- Carries the two track wheels and two brush ends on one flank of a pool robot.
- Datum: chassis flank, midway between the wheel axes; (along, up), then outward.
- Wheel bushes, bore 22.2 mm, tapering to 21.5 at the outer end: at (±157.5, 0), 16.5 to 50 out, kept from turning. A retaining disc and 4.2 mm screw go on each end.
- Brush bushes, 19.4 mm outside, tapering to 19.0 at the chassis: at (±186.2, -24.9), flange seat 17 out.
- Motor cartridge, 45.5 mm round at the flank and 45.4 near its end, 8 out: at (-91.4, -25.1) on one flank, (+91.4, -25.1) on the other. Wheel and motor must keep their distance.
- Chassis bosses, 8.8 mm round and 10 long, for 4.2 mm screws: (±124, -38), (±165, 46).
- Side cover seats: (±48, ±32), 43 out.
- The track begins 16 out; the floor is at -73.
- Track pull: 90 N on each wheel, constantly.
- Sun, chlorine. 60,000 a year.

Gear mesh depends on the distance from wheel to motor, so the frame is centred on the motor's cartridge by a 46 mm opening. Its screw holes are 5.5 mm wide, so they don't fight that fit. The same opening is repeated at the other end. It stays empty there, but makes the frame symmetric, and one mould serves both flanks.

It is moulded in ASA, which stands sun and chlorine. The body is a tray 13 mm deep with a 3 mm floor, a rim and crossing ribs, and it stays inside the track's edge.

The wheel axles are hollow stubs moulded on, 22 mm outside and about 17 inside. The 90 N pull acts some 20 mm from the shoulder, which gives under 3 MPa, low enough for a load that never lets go. Two deeper ribs run from each stub along the frame to keep it square. Small lugs stop the bushes from turning, and two pegs on each stub's end do the same for the retaining disc. Four hollow posts reach out to the side cover.

CAD program (CadQuery, mm):

```python
"""Side frame, built on the brief's datum: x along, y up, z outward. Constants that end in _Z count up from the floor, those in _X out from the robot's middle."""

import math
import cadquery as cq

WALL, HULL_WALL = 2.5, 3
DRAFT, FINE_DRAFT = 1, 0.6
CLEAR = 4
BIG_PILOT = 3.3
BIG_BOSS = 8.6
WHEELBASE, AXLE_Z = 315, 73
AXLE_Y = WHEELBASE / 2
MODULE = 2
PINION_TEETH, DRIVE_TEETH, RING_TEETH = 12, 58, 50
MOTOR_ANGLE, BRUSH_ANGLE = 21, 41  # below the line of the axles
MOTOR_CENTRES, BRUSH_CENTRES = MODULE * (DRIVE_TEETH + PINION_TEETH) / 2, MODULE * (RING_TEETH - PINION_TEETH) / 2
MOTOR_Y = -AXLE_Y + MOTOR_CENTRES * math.cos(math.radians(MOTOR_ANGLE))
MOTOR_Z = AXLE_Z - MOTOR_CENTRES * math.sin(math.radians(MOTOR_ANGLE))
MESH_ROOM = 0.75  # the track's pull draws the front wheel back into mesh, so the drive pinion stands this far behind its place at the gears' nominal centre distance
DRIVE_Y = MOTOR_Y + MESH_ROOM
BRUSH_Y = AXLE_Y + BRUSH_CENTRES * math.cos(math.radians(BRUSH_ANGLE))
BRUSH_Z = AXLE_Z - BRUSH_CENTRES * math.sin(math.radians(BRUSH_ANGLE))
STUB_D = 22
BUSH_X = 178.5
STUB_END_X = 212
STUB_KEYS = [(-6.3, 0), (6.3, 0)]
JOURNAL_D = 14
FRAME_R, FRAME_NOSE_R, FRAME_DEPTH = 58, 37, 13
FRAME_SCREWS, FRAME_BOSS = [(124, 35), (165, 119)], 10  # (along, up from the floor), at both ends
FRAME_SOCKET, FRAME_CLEAR = 10, 5.5  # wide, since the motor's cartridge locates the frame
COVER_SCREWS, COVER_SEAT_X = [(i * 48, j * 32) for i in (1, -1) for j in (1, -1)], 205
TUB_X = 162
COLLAR_BORE = 46
SIDES = (1, -1)


def lean(height, draft=DRAFT):
    return abs(height) * math.tan(math.radians(draft))


def pair(*spots):
    """Each spot and its mirror image across the centre plane."""
    return [(side * x, *rest) for x, *rest in spots for side in SIDES]


def polar(radius, angle):
    return radius * math.cos(math.radians(angle)), radius * math.sin(math.radians(angle))


def turned(profile, spots):
    """A profile of (radius, height), revolved about upright axes."""
    solid = cq.Workplane("XZ").polyline(profile).close().revolve(360, (0, 0, 0), (0, 1, 0)).val()
    return cq.Workplane("XY").pushPoints(spots).eachpoint(lambda loc: solid.moved(loc))


def peg(d, root, tip, spots, draft=FINE_DRAFT):
    """Drafted round bosses or cored holes, d across at the root."""
    return turned([(0, root), (d / 2, root), (d / 2 - lean(tip - root, draft), tip), (0, tip)], spots)


def hole(d, start, end, spots):
    return peg(d, start, end, spots, 0)


def pilot(d, mouth, floor, spots):
    """Cored holes in which screws form their own thread; d holds 6 mm in."""
    return peg(d + 2 * lean(6, FINE_DRAFT), mouth, floor, spots)


def pad(width, length, spots, root, tip, draft=FINE_DRAFT):
    """Drafted pads or ribs."""
    return cq.Workplane("XY").workplane(offset=root).pushPoints(spots).rect(width, length).extrude(tip - root, taper=draft)


def frame_face(inset=0):
    big, small, drop = FRAME_R - inset, FRAME_NOSE_R - inset, BRUSH_Z - AXLE_Z
    turn = math.degrees(math.acos((FRAME_R - FRAME_NOSE_R) / BRUSH_CENTRES)) - BRUSH_ANGLE

    def axle(a, side=1):
        x, y = polar(big, a)
        return side * (AXLE_Y + x), y

    def nose(a, side=1):
        x, y = polar(small, a)
        return side * (BRUSH_Y + x), drop + y

    return (
        cq.Workplane("XY")
        .moveTo(145, -big)
        .lineTo(*nose(-96))
        .threePointArc(nose(-40), nose(turn))
        .lineTo(*axle(turn))
        .threePointArc(axle(50), axle(90))
        .lineTo(*axle(90, -1))
        .threePointArc(axle(50, -1), axle(turn, -1))
        .lineTo(*nose(turn, -1))
        .threePointArc(nose(-40, -1), nose(-96, -1))
        .lineTo(-145, -big)
        .close()
    )


axles, brushes, motors = pair((AXLE_Y, 0)), pair((BRUSH_Y, BRUSH_Z - AXLE_Z)), pair((DRIVE_Y, MOTOR_Z - AXLE_Z))
screws = pair(*((y, z - AXLE_Z) for y, z in FRAME_SCREWS))
shoulder, end, seat = BUSH_X - TUB_X, STUB_END_X - TUB_X, COVER_SEAT_X - TUB_X

# the pocket narrows towards its floor
pocket = (
    frame_face(WALL)
    .extrude(FRAME_DEPTH + 1 - HULL_WALL, taper=DRAFT)
    .mirror("XY")
    .translate((0, 0, FRAME_DEPTH + 1))
)

frame = (
    frame_face()
    .extrude(FRAME_DEPTH, taper=DRAFT)
    .cut(pocket)
    # ribs
    .union(pad(2 * AXLE_Y + 100, 2, [(0, 10)], HULL_WALL, FRAME_DEPTH - 1))
    .union(pad(2, 2 * FRAME_R - 3, [(x, 0) for x in (-48, 0, 48)], HULL_WALL, FRAME_DEPTH - 1))
    .union(pad(2, 2 * FRAME_R - 4.4, [(x, 0.7) for x, _ in axles], HULL_WALL, FRAME_DEPTH - 1))
    .union(pad(62, 2.4, pair((AXLE_Y - 38, 10), (AXLE_Y - 38, -9)), HULL_WALL, shoulder - 0.3))  # keep the stubs square against the track's pull
    # stubs and their keys
    .union(peg(STUB_D + 6, HULL_WALL, shoulder, axles))
    .union(peg(STUB_D, shoulder, end, axles))
    .union(pad(4, 4, [(x, STUB_D / 2 + 0.5) for x, _ in axles], shoulder, shoulder + 1.5, 0))
    .union(peg(3, end, end + 2.5, [(x + u, y + v) for x, y in axles for u, v in STUB_KEYS], 0))
    # bosses
    .union(peg(JOURNAL_D + 10.4, HULL_WALL, FRAME_DEPTH + 4, brushes))
    .union(pad(3, 1.8, [(x, y + 11) for x, y in brushes], FRAME_DEPTH + 4, FRAME_DEPTH + 5.6, 0))
    .union(peg(COLLAR_BORE + 5.4, HULL_WALL, 8, motors))
    .union(peg(FRAME_SOCKET + 2 * WALL, HULL_WALL, FRAME_BOSS + WALL, screws))
    .union(peg(17.4, HULL_WALL, seat, COVER_SCREWS))
)

stub_core = [
    (0, 0),
    (STUB_D / 2 + 0.5, 0),
    (STUB_D / 2 + 0.3, shoulder - 4.5),
    (STUB_D / 2 - 2.5, shoulder - 1.7),
    (STUB_D / 2 - 2.85, end - WALL),
    (BIG_BOSS / 2, end - WALL),
    (BIG_BOSS / 2 - 0.2, end - 16),
    (0, end - 16),
]

result = (
    frame
    .cut(turned(stub_core, axles))
    .cut(peg(JOURNAL_D + 5.3, FRAME_DEPTH + 4, 0, brushes))
    .cut(peg(COLLAR_BORE + 0.2, 0, shoulder, motors))
    .cut(peg(FRAME_SOCKET, 0, FRAME_BOSS, screws))
    .cut(peg(12.4, 0, seat - WALL, COVER_SCREWS))
    .cut(pilot(BIG_PILOT, end, end - 14, axles))
    .cut(hole(FRAME_CLEAR, 0, FRAME_DEPTH, screws))
    .cut(hole(CLEAR, 0, seat, COVER_SCREWS))
)
```
